Under each drone motor a pod keeps rain off the electronics. You have its lower half; 1,200 a year. Origin: motor axis on arm axis, x outward, z up along the motor axis. That axis leans 3° about the arm, to +y on half the pods and to −y on the rest.

- Upper half: meets yours at z 0. Outline from x −118 (80 mm wide) to 69 (132 mm wide), rim rebated inside 1.2 mm wide, 2.7 mm high.
- Motor mount: M3 threads in its underside, z 27, at (8, ±53) and (−48, ±46). Its lug reaches z −31 for x −96 to −62, |y| under 8.
- Arm: 45 mm tube, entering at the tail.
- Heat sink: base underside at z −25.8, M3 threads at (−12, ±22) and (51.5, ±22). Fins stand out below, x −5 to 45, y −22 to 40.
- Nozzle bracket: against z −30, M3 threads at x −33 and −19, y ±13.5, pulling 17 N.
- Antenna, on half the pods only: 10 mm stud at (32, −43.5), 55 g.

Water that gets in must leave.

So many openings, posts and seats in one thin shell point to a moulding, and 1,200 a year pays for the tool. PA6-GF30 is stiff enough to hang the nozzle bracket from a 2.2 mm floor. The sides have 4° of draft.

Four hollow posts rise to the motor mount. Their wells open downward, so each screw goes in from below and clamps on 2.5 mm of plastic at the top, and no post is a thick lump that would sink.

The heat sink's window clears the fins by 1 mm. A curb 2 mm high round it carries the sink, so the joint stands above any water on the floor. A lip 1 mm thick and 2.5 mm high stands inside the upper half's rim and locates the two.

At the tail the floor bulges down to z −36 to clear the mount's lug. That is the lowest part, but a single 3 mm drain there would not let all the water out. Surface tension can hold some 8 mm of water on a 3 mm hole, which about fills the bulge, and the 3° lean keeps a pool along the low side of the floor, (54 − 26) × tan 3° = 1.5 mm deep. So there are four 8 mm drains, at (−74, ±15) in the bulge and (−37, ±49) in the floor, one of each pair for either lean. On an 8 mm hole the water's skin holds most when it leaves the rim at about 60°: its upward pull then equals 3.7 × sin 60° = 3.2 mm of water, and the drop that hangs below uses up 1.3 mm of it. The 1.9 mm left is less than the floor's own 2.2 mm, so these run empty; a 6 mm hole would still hold 3.3 mm. Ahead of the front posts and behind the rear ones a film stays on the low side, (54 − 47) × tan 3° and (48.6 − 40.2) × tan 3°, each about 0.4 mm deep, well below the curb's top, and dries off.

Every pan has the antenna's 10.4 mm hole, but half the pods have no antenna, and there it would lie open to spray. Those pans get an EPDM plug, for a 10.4 mm hole in a 2.2 mm wall, pushed in from below before they are fitted.

The model, in CadQuery:

```python
"""Pod pan."""

import cadquery as cq

CLEAR = {3: 3.4, 4: 4.5, 5: 5.5, 6: 6.6, 8: 9.0}
TUBE_D = 45
POD_CORNER, POD_CORNER_R, POD_TAIL, POD_TAIL_W, POD_TAIL_R = (30, 27), 39, -118, 80, 14
POD_WAIST_X = -40
POD_BOTTOM = -30
POD_EDGE = 11
POD_WALL = 2.2
POD_DRAFT = 4
HUMP_EDGE = 5
POD_COVE, REBATE_COVE = 1.2, 0.6      # inside corners: between walls, and in the lid's rebate
BLISTER_X, BLISTER_W, BLISTER_Z = (-116, -54), 52, -36      # under the tube's clamp
POD_LAP, POD_LAP_PLAY = (1, 2.5), 0.2                       # the pan's lip stands inside the lid's rim: thickness, height
TABLE_Z0 = 27
PAN_SCREWS = [(x, s * y) for x, y in ((8, 53), (-48, 46)) for s in (-1, 1)]
SINK_CURB = 2
FINS = 9
FIN_X = -4
FIN_PITCH = 6
FIN_T = 2
FIN_Y = (-22, 40)
FIN_PLAY = 1
SINK_Z = POD_BOTTOM + POD_WALL + SINK_CURB
SINK_SCREWS = [(x, y) for x in (-12, 51.5) for y in (-22, 22)]
FORK_X = -26
FORK_SCREWS = [(x, y) for x in (-7, 7) for y in (-13.5, 13.5)]
WHIP_AT = (32, -43.5)
WHIP_THREAD = 10
DRAIN_D, DRAINS = 8, [(-74, 15, BLISTER_Z), (-37, 49, POD_BOTTOM)]      # on both sides, as pods lean either way; smaller holes would hold water


def rounded_outline(corners):
    """A closed wire from corners (x, y, radius)."""
    points = [cq.Vector(x, y, 0) for x, y, _ in corners]
    face = cq.Face.makeFromWires(cq.Wire.makePolygon(points, close=True))
    for point, (_, _, r) in zip(points, corners):
        corner = min(face.Vertices(), key=lambda v: (v.Center() - point).Length)
        face = face.fillet2D(r, [corner])
    return face.outerWire()


def inset(outline, by):
    """The outline moved inward."""
    return outline.offset2D(-by)[0] if by else outline


def pod_outline():
    x, y = POD_CORNER[0] + POD_CORNER_R, POD_CORNER[1] + POD_CORNER_R
    half = [(x, y, POD_CORNER_R), (POD_WAIST_X, y, 70), (POD_TAIL, POD_TAIL_W / 2, POD_TAIL_R)]
    return rounded_outline(half + [(a, -b, r) for a, b, r in reversed(half)])


def drafted(outline, height, draft, edge=0.0):
    """The outline drawn up (or down) with draft, its far edge rounded."""
    body = cq.Workplane("XY").add(outline).toPending().extrude(height, taper=draft)
    if edge:
        body = body.faces(">Z" if height > 0 else "<Z").edges().fillet(edge)
    return body


def rounded_box(xs, ys, corner):
    return rounded_outline([(xs[i], ys[j], corner) for i, j in ((0, 0), (1, 0), (1, 1), (0, 1))])


def tube_window():
    """Half of it lies in each shell; its sides lean, so that the moulds shut on a slope."""
    r = TUBE_D / 2
    return (
        cq.Workplane("YZ", origin=(POD_TAIL - 1, 0, 0))
        .circle(r + 0.5)
        .extrude(10)
        .polyline([(-r - 1.2, 0), (-r + 0.2, -6), (r - 0.2, -6), (r + 1.2, 0), (r - 0.2, 6), (-r + 0.2, 6)])
        .close()
        .extrude(10)
    )


def pod_pan_body(wall=0.0):
    """A shell and the bulge at its tail, drawn down from the seam."""
    bulge = rounded_box(BLISTER_X, (-BLISTER_W / 2, BLISTER_W / 2), 11)
    shell = drafted(inset(pod_outline(), wall), POD_BOTTOM + wall, POD_DRAFT, POD_EDGE - wall)
    blister = drafted(inset(bulge, wall), BLISTER_Z + wall, POD_DRAFT * 0.75, HUMP_EDGE - wall)

    def in_the_corner(edge):
        """Whether the edge runs where the shell and the blister meet."""
        middle = cq.Vertex.makeVertex(*edge.positionAt(0.5).toTuple())
        return all(middle.distance(part.val()) < 0.01 for part in (shell, blister))

    return shell.union(blister).edges().filter(in_the_corner).fillet(POD_COVE + wall)


POST_FLOOR = 2.5
FIN_XS = [FIN_X + k * FIN_PITCH for k in range(FINS)]
# place, diameter, depth
PAN_HOLES = ([((FORK_X + x, y, POD_BOTTOM), CLEAR[3], POD_WALL) for x, y in FORK_SCREWS]
             + [((x, y, POD_BOTTOM), CLEAR[3], SINK_Z - POD_BOTTOM) for x, y in SINK_SCREWS]
             + [((*WHIP_AT, POD_BOTTOM), WHIP_THREAD + 0.4, POD_WALL + 3)]      # plugged where there is no antenna
             + [((x, s * y, z), DRAIN_D, POD_WALL + 1) for x, y, z in DRAINS for s in (-1, 1)])


def fin_window():
    reach = FIN_T / 2 + FIN_PLAY
    return rounded_box((FIN_XS[0] - reach, FIN_XS[-1] + reach), (FIN_Y[0] - FIN_PLAY, FIN_Y[1] + FIN_PLAY), 1.5)


def cones(r1, r2, height, z):
    """A cone at each of the pan's screws."""
    cone = cq.Solid.makeCone(r1, r2, height)
    return (
        cq.Workplane("XY", origin=(0, 0, z))
        .pushPoints(PAN_SCREWS)
        .eachpoint(lambda loc: cone.moved(loc), True)
    )


def pan_wells():
    """The screw wells, open from below."""
    return (
        cq.Workplane("XY", origin=(0, 0, POD_BOTTOM - 1))
        .pushPoints(PAN_SCREWS)
        .circle(CLEAR[3] / 2)
        .extrude(TABLE_Z0 - POD_BOTTOM + 1)
        .union(cones(4.1, 3.3, TABLE_Z0 - POD_BOTTOM - POST_FLOOR + 1, POD_BOTTOM - 1))
    )


def pan_openings():
    """The fins' window and the holes in the floor."""
    openings = drafted(fin_window(), SINK_Z - POD_BOTTOM, -1).translate((0, 0, POD_BOTTOM))
    for at, d, depth in PAN_HOLES:
        openings = openings.union(cq.Workplane("XY", origin=at).circle(d / 2).extrude(depth))
    return openings


pan = (
    pod_pan_body()
    .union(drafted(inset(pod_outline(), POD_WALL - POD_LAP[0]), POD_LAP[1], POD_DRAFT, REBATE_COVE - POD_LAP_PLAY))
    .cut(pod_pan_body(POD_WALL))
    .cut(drafted(inset(pod_outline(), POD_WALL), POD_LAP[1], -0.5))
)

# the posts end within the pan's wall
outside = (
    cq.Workplane("XY", origin=(0, 0, POD_BOTTOM - 10))
    .box(300, 300, 30, centered=(True, True, False))
    .cut(pod_pan_body(POD_WALL / 2))
)
for post in cones(5.8, 5, TABLE_Z0 - POD_BOTTOM, POD_BOTTOM).vals():
    pan = pan.union(cq.Workplane(obj=post).cut(outside))

# a curb, on which the heat sink lies
curb = (
    cq.Workplane("XY")
    .add(inset(fin_window(), -1.6))
    .toPending()
    .pushPoints(SINK_SCREWS)
    .circle(3.3)
    .extrude(-SINK_CURB - POD_WALL / 2)
    .translate((0, 0, SINK_Z))
)

result = pan.union(curb).cut(pan_wells()).cut(tube_window()).cut(pan_openings())
```
